- Job: the beam's half of the bolted joint on top of each column of a gantry loader.
- Datum: centre of the joint face, x along the beam, y across, z up.
- Above: the beam, a 203 mm square tube, to which this piece is welded. On one of the two columns, cables rise through two 50 mm holes in it at x = ±28 mm. From y = 111 mm forward, a travel module lies 1.6 mm above this piece.
- Below: the column's joint plate, 19 mm thick, with six holes for M16 × 35 screws put in from below, at x = 0 and ±76, y = ±135 mm.
- Two 12 mm dowels stand in that plate at (−38, −135) and (38, 135) mm.
- A crash at the end of travel bends the joint about y with up to 5 kN·m.
- The joint is opened when the machine is moved.
- Quantity: 24 a year.

The screws come from below, and the travel module leaves no room for nuts above the front row, so the threads belong in this plate. It is 19 mm S235: the M16 × 35 screws pass the column's plate and find 16 mm of thread, one diameter.

In the crash, 5 kN·m over the 152 mm between the outer screws puts about 16 kN on each of the two that are pulled.

The outline is 224 × 320 mm, which reaches past the tube far enough to hold the screw rows. A 112 mm bore takes in both cable holes, whose outer edges are 106 mm apart.

One dowel hole is reamed to 12 mm and locates the joint. The other is drilled to 12.5 mm, since it only squares the column and must take up the error in pitch.

The plate is plasma-cut. Threads and reamed hole are made after welding, so that heat can't shift them.

The model, in CadQuery:

```python
"""Beam pad."""

import cadquery as cq

PLATE = 19.05
HEAD_PLATE_W, HEAD_PLATE_L, HEAD_PLATE_BORE = 224, 320, 112
LEAD_IN = 0.5


def row(pitch, count, centre=0):
    return [centre + (k - (count - 1) / 2) * pitch for k in range(count)]


JOINT_SCREWS = [(x, y) for x in row(76, 3) for y in row(270, 2)]
JOINT_DOWELS = [(-38, -135), (38, 135)]


def joint_plate():
    return (
        cq.Workplane("XY")
        .rect(HEAD_PLATE_W, HEAD_PLATE_L)
        .extrude(PLATE)
        .edges("|Z")
        .fillet(12)
        .faces(">Z")
        .workplane(origin=(0, 0, PLATE))
        .hole(HEAD_PLATE_BORE)
    )


def make_beam_pad():
    # screws
    pad = joint_plate().faces(">Z").workplane(origin=(0, 0, PLATE)).pushPoints(JOINT_SCREWS).hole(16)
    # dowel
    pad = pad.faces(">Z").workplane(origin=(0, 0, PLATE)).pushPoints(JOINT_DOWELS[:1]).hole(12)
    pad = pad.edges(cq.selectors.NearestToPointSelector((*JOINT_DOWELS[0], 0))).chamfer(LEAD_IN)
    # second dowel: it only squares the column, and takes up the pitch error
    return pad.faces(">Z").workplane(origin=(0, 0, PLATE)).pushPoints(JOINT_DOWELS[1:]).hole(12.5)


result = make_beam_pad()
```
